- Sliding jaw of a milling vise, pushed forward and down by a hook from below.
- Datum: front face x = 0, bed z = 0, centreline y = 0.
- Bed: flat rails with a 56 mm gap, 9 mm deep. The jaw must be guided yet swivel 0.3 degrees.
- Hook: 56 mm wide, x = 27 to 75, up to z = 26. Below the half ball its front stands at x = 40 and rounds, at 11.5 mm radius, into a ledge at z = -10 that runs forward under the jaw. The jaw must slide 13.5 mm forward, then lift off it.
- Half ball, 22 mm diameter, centre x = 33, z = 11; its flat leans forward 30 degrees from vertical. It brings up to 33 kN forward and half that down.
- M12 x 40 set screw from the rear at z = 15 bears on the hook's back.
- Gripping plates, 44 mm high, front or rear: M10 at y = ±50, z = 21.1.
- When open, the rear passes over a 50 mm round boss, axis z = -28.
- 3,000 a year; coolant, chips.

A deep pocket that opens downward is easy to cast and slow to mill out, so the jaw is sand cast in GJS-600. Soles, tongues, the front and rear faces for the plates, seat and holes are then machined.

- Work at the top of the plate puts the bed reaction 33 + (44 - 11)/0.5 = 99 mm behind the front face. I make the jaw 118 mm long, so it cannot tip.
- The pocket is 68 mm wide and 30 mm high under a 9 mm roof. It ends 17 mm behind the hook, enough to slide forward and lift off.
- The spherical seat is open toward the rear and below, so a ball cutter reaches it at a tilt.
- The 26 mm rear wall gives the set screw 23 mm of thread.
- Tongues 54.8 mm wide leave 0.6 mm each side. About the ball that allows 0.4 degrees. The rear tongue is arched to 56 mm diameter to clear the boss.
- Two side hollows save weight.

The part in build123d (millimetres):

```python
"""Movable jaw."""

from math import cos, radians, tan
from build123d import *

BED = 68
GUIDE_W = 56
AXIS = 40
STOCK = 3
DRAFT = 1
CAST_R = 3
MOVING_L = 118
MOVING_W = 150
JAW_H = 39
EDGE = 0.6
PLATE_SCREW, SCREW_Y, SCREW_Z = (10, 20), 50, 21  # ISO 4762 M10; the outer faces of the jaws take the plates too
SCREW_TAP = 18
PLATE_LIFT = 0.1
BALL_X = 33
BALL_Z = 11
BALL_D = 22
RAMP = 30
SEAT_GAP, SEAT_TILT, LIP_BACK = 3, 23, 6  # the lip under the seat falls back from the throat of the hook
POCKET_W, POCKET_H, POCKET_R, REAR_WALL = 68, 30, 7, 26
HOLLOW_X, HOLLOW_Y, HOLLOW_L, HOLLOW_W = 70, 55, 46, 22
TONGUE_X, TONGUE_H, TONGUE_PLAY, ARCH_D = 8, 7, 0.6, 56  # the play lets the jaw swivel onto the work
ADJUSTER = (12, 40)
ADJUSTER_Z = 15
METRIC = {5: (0.8, 5.5, 10, 8.5, 4), 6: (1, 6.6, 11, 10, 5), 10: (1.5, 11, 18, 16, 8), 12: (1.75, 13.5, 20, 18, 10)}
UP = (Align.CENTER, Align.CENTER, Align.MIN)
DOWN = (Align.CENTER, Align.CENTER, Align.MAX)
AHEAD = (Align.MIN, Align.CENTER, Align.MIN)


def tap_drill(d, thread):
    """Diameter and full depth of the hole for a blind thread."""
    pitch = METRIC[d][0]
    return round(d - pitch - 0.01, 1), thread + 2 * pitch


def tapped_hole(d, thread):
    """A blind tapped hole along -z, with the point of its drill."""
    core, depth = tap_drill(d, thread)
    with BuildPart(mode=Mode.PRIVATE) as hole:
        with BuildSketch(Plane.XZ):
            Polygon((0, 0), (0, -depth - core / 2 * tan(radians(20))), (core / 2, -depth), (core / 2, -thread), (d / 2, -thread), (d / 2, 0), align=None)
        revolve()
    return hole.part


def drafted(sketch, amount, angle=DRAFT, both=False):
    """A sketch extruded with sides that lean in from its plane."""
    plane = Plane(sketch.faces()[0])
    with BuildPart(mode=Mode.PRIVATE) as prism:
        extrude(sketch, amount)
        sides = prism.faces().filter_by(lambda f: abs(f.normal_at().dot(plane.z_dir)) < 0.5)
        draft(sides, plane, angle if amount > 0 else -angle)
        if both:
            mirror(about=plane)
    return prism.part


def rounded(sketch, z, top, angle, edge=0):
    """A cast boss from z to top, with draft and a rounded upper edge."""
    with BuildPart(mode=Mode.PRIVATE) as boss:
        add([drafted(Pos(0, 0, z) * face, top - z, angle) for face in sketch.faces()])
        if edge:
            fillet(boss.edges().group_by(Axis.Z)[-1], edge)
    return boss.part


def on_ramp(z, ahead=0):
    """The point at height z of a plane that lies ahead of the ramp, in the movable jaw's x and z."""
    return BALL_X - ahead / cos(radians(RAMP)) - (z - BALL_Z) * tan(radians(RAMP)), z


def hook_pocket():
    """The cored room for the hook; its front wall leans forward toward the top."""
    nose = on_ramp(0, SEAT_GAP)
    with BuildSketch(Plane.XZ) as profile:
        rear, low = MOVING_L - REAR_WALL, -TONGUE_H - STOCK
        Polygon((nose[0] - LIP_BACK, low), (rear, low), (rear, POCKET_H), on_ramp(POCKET_H, SEAT_GAP), nose, align=None)
        fillet(profile.vertices().filter_by_position(Axis.Y, -1, POCKET_H), POCKET_R + 1)
    with BuildPart() as pocket:
        extrude(profile.sketch, POCKET_W / 2, both=True)
        fillet([e for side in pocket.faces().filter_by(Axis.Y) for e in side.edges() if e.center().Z > low], POCKET_R)
    return pocket.part


def side_hollow(side):
    with BuildSketch() as plan, Locations((HOLLOW_X, side * HOLLOW_Y)):
        RectangleRounded(HOLLOW_L, HOLLOW_W, 2 * CAST_R)
    return rounded(plan.sketch, -STOCK, POCKET_H, 2 * DRAFT, CAST_R)


width = GUIDE_W - 2 * TONGUE_PLAY
with BuildPart() as jaw:
    Box(MOVING_L, MOVING_W, JAW_H, align=AHEAD)
    chamfer(jaw.edges().group_by(Axis.Z)[-1], EDGE)
    # Tongues between the rails; the rear one arches over the screw boss
    with Locations((TONGUE_X, 0, -TONGUE_H)):
        Box(MOVING_L - TONGUE_X, width, TONGUE_H, align=AHEAD)
    with Locations(Location((MOVING_L / 2, 0, AXIS - BED), (0, 90, 0))):
        Cylinder(ARCH_D / 2, MOVING_L, align=UP, mode=Mode.SUBTRACT)
    add([hook_pocket(), side_hollow(1), side_hollow(-1)], mode=Mode.SUBTRACT)
    # Spherical seat, open toward the rear for its cutter
    with BuildPart(mode=Mode.SUBTRACT), Locations(Location((BALL_X, 0, BALL_Z), (0, 90 + SEAT_TILT, 0))):
        Sphere(BALL_D / 2, rotation=(0, 0, 90))
        Cylinder(BALL_D / 2, BALL_D, align=UP, rotation=(0, 0, 90))
    for x, turn in ((0, -90), (MOVING_L, 90)):
        with Locations(*[Location((x, side * SCREW_Y, SCREW_Z + PLATE_LIFT), (0, turn, 0)) for side in (1, -1)]):
            add(tapped_hole(PLATE_SCREW[0], SCREW_TAP), mode=Mode.SUBTRACT)
    with Locations(Location((MOVING_L, 0, ADJUSTER_Z), (0, 90, 0))):
        Cylinder(ADJUSTER[0] / 2, REAR_WALL + 1, align=DOWN, mode=Mode.SUBTRACT)

result = jaw.part
```
